The deck of a robot's bread hand carries four hinged flaps with their cylinders and valves. The hand's weight comes off the payload. Origin at the centre, on the top face.
- Above: a column with four M8 on a 104 mm circle at 45°. A suction hood is clamped below by the same screws. Vacuum passes through the middle, 66 mm wide.
- Four hinge posts, 50 mm square, have their inner corners at x ±250, y ±200, with M6 threads 11 and 39 mm out along both sides.
- Shut flaps hang down past the deck, between the posts, with inner faces at x ±270 and y ±220.
- Cylinder pillars, two M6 at 18 mm: at (223.5, 35) along y and (85, -173.5) along x, and both again turned by 180°. Each cylinder pushes 188 N and pulls 158 N.
- Valve blocks at ±(180, -55), two M5 at 98 mm along y; sensor box at (146, 112), two M5 at 70 mm along y.
- 300 a year.

Everything bolts to one flat face, so a plate is enough: 8 mm of 6061-T6, laser cut. It is thick enough to tap M5 for valves and sensor box, which saves nuts underneath. Posts and pillars are screwed from below through 6.6 mm holes.

The plate measures 600 by 500 over its four corners, where the posts stand. Between them the edges are cut back to x ±267 and y ±217, so the shut flaps hang past with 3 mm to spare.

Two windows of 230 by 80 mm take out 0.8 kg, about a loaf. They stop short of the pillars and leave a broad band across the middle, where the column is screwed on round the 66 mm hole.

The laser cuts outline and openings. The small holes are drilled in a jig, which places the threads better. The edges are broken, because people clean round this plate by hand, and it is anodised.

The part in FreeCAD (millimetres):

```python
"""Hand deck. z counts up from the robot's tool face, so the deck's top face lies at z = -290."""

import FreeCAD as App
import Part
from FreeCAD import Vector
import math

CLEAR = {4: 4.5, 5: 5.5, 6: 6.6, 8: 9, 10: 11, 12: 13.5, 16: 17.5}


def pos(x, y, z=0):
    return App.Placement(Vector(x, y, z), App.Rotation())


def turn(angle):
    return App.Placement(Vector(0, 0, 0), App.Rotation(Vector(0, 0, 1), angle))


def polar(length, angle):
    return length * math.cos(math.radians(angle)), length * math.sin(math.radians(angle))


def ring(radius, count, start=0):
    """Evenly spaced places on a circle."""
    return [pos(*polar(radius, start + 360 * k / count)) for k in range(count)]


def grid(along, across=0):
    """Places at the corners of a rectangle, or at the ends of a line."""
    return [pos(x, y) for x in sorted({-along / 2, along / 2}) for y in sorted({-across / 2, across / 2})]


def both_sides(half):
    """An outline that is symmetric about its first axis, from the half above it."""
    return [*half, *((u, -v, r) for u, v, r in reversed(half))]


def outline(corners):
    """A face from corners (u, v, radius), anticlockwise."""
    points = [Vector(u, v, 0) for u, v, _ in corners]
    arcs = []
    for before, p, after, corner in zip(points[-1:] + points[:-1], points, points[1:] + points[:1], corners):
        r = corner[2]
        a, b = (before - p).normalize(), (after - p).normalize()
        half = a.getAngle(b) / 2
        arcs.append((p + a * (r / math.tan(half)), p + (a + b).normalize() * (r / math.sin(half) - r), p + b * (r / math.tan(half))))
    edges = []
    for arc, following in zip(arcs, arcs[1:] + arcs[:1]):
        edges.append(Part.Arc(*arc).toShape())
        edges.append(Part.LineSegment(arc[-1], following[0]).toShape())
    return Part.Face(Part.Wire(edges))


def panel(width, height, radius):
    u, v = width / 2, height / 2
    return outline([(-u, -v, radius), (u, -v, radius), (u, v, radius), (-u, v, radius)])


def prism(face, z0, z1):
    """Extrudes a face along z."""
    return face.translated(Vector(0, 0, z0)).extrude(Vector(0, 0, z1 - z0))


def drilled(places, d, depth):
    """The room that holes take out, down from their places."""
    room = Part.makeCylinder(d / 2, depth + 0.3, Vector(0, 0, -depth))
    return [room.transformed(at.toMatrix()) for at in places]


SENSOR_SCREWS = grid(0, 70)
NECK_SCREWS = ring(52, 4, 45)
HAND_DECK = (-298, -290)
LONG_FLAP = (240, 248.5)  # hinge, ear: from the middle
SHORT_FLAP = (290, 198.5)
FLAPS = [(LONG_FLAP, 90), (LONG_FLAP, 270), (SHORT_FLAP, 0), (SHORT_FLAP, 180)]
FLAP_T = 3
POST = 50
POST_HINGE = 40
CYLINDER_PIVOT = -205  # from the hinge line
CYLINDER_TAIL = 16
CYLINDER_EYE = 12
POST_SCREWS, PILLAR_SCREWS = [pos(11, 11), pos(39, 39)], grid(18)
PILLAR_WIDTH = 16
POSTS = [pos(sx * (SHORT_FLAP[0] - POST_HINGE), sy * (LONG_FLAP[0] - POST_HINGE), HAND_DECK[1]) * turn(90 * k) for k, (sx, sy) in enumerate(((1, 1), (-1, 1), (-1, -1), (1, -1)))]
VALVES = [turn(a) * pos(180, -55, HAND_DECK[1]) for a in (0, 180)]
VALVE_SCREWS = grid(0, 98)
HAND_SENSORS = pos(146, 112, HAND_DECK[1])


def pillar_place(flap, side):
    """On the deck, beside the tail of a flap's cylinder."""
    hinge, ear = flap
    return turn(side) * pos(hinge + CYLINDER_PIVOT, FLAP_T - ear + CYLINDER_EYE / 2 + (CYLINDER_TAIL + PILLAR_WIDTH) / 2, HAND_DECK[1])


PILLARS = [pillar_place(*f) for f in FLAPS]
# the M5 threads run right through the deck
DECK_CUTS = drilled([v * at for v in VALVES for at in VALVE_SCREWS] + [HAND_SENSORS * at for at in SENSOR_SCREWS], 5, 10) + \
    drilled([p * at for p in POSTS for at in POST_SCREWS] + [p * at for p in PILLARS for at in PILLAR_SCREWS], CLEAR[6], 11) + \
    drilled([pos(0, 0, HAND_DECK[1]) * at for at in NECK_SCREWS], CLEAR[8], 11)

x, y, _ = POSTS[0].Base
quarter = [(x + 17, y, 4), (x + POST, y, 2), (x + POST, y + POST, 2), (x, y + POST, 2), (x, y + 17, 4)]
deck = prism(outline(both_sides([*quarter, *((-u, v, r) for u, v, r in reversed(quarter))])), *HAND_DECK)
deck = deck.cut(Part.makeCylinder(66 / 2, HAND_DECK[1] - HAND_DECK[0], Vector(0, 0, HAND_DECK[0])))
for at in grid(0, 226):
    deck = deck.cut(prism(panel(230, 80, 20), *HAND_DECK).translated(at.Base))
deck = deck.cut(DECK_CUTS)

result = deck
Part.show(result)
```
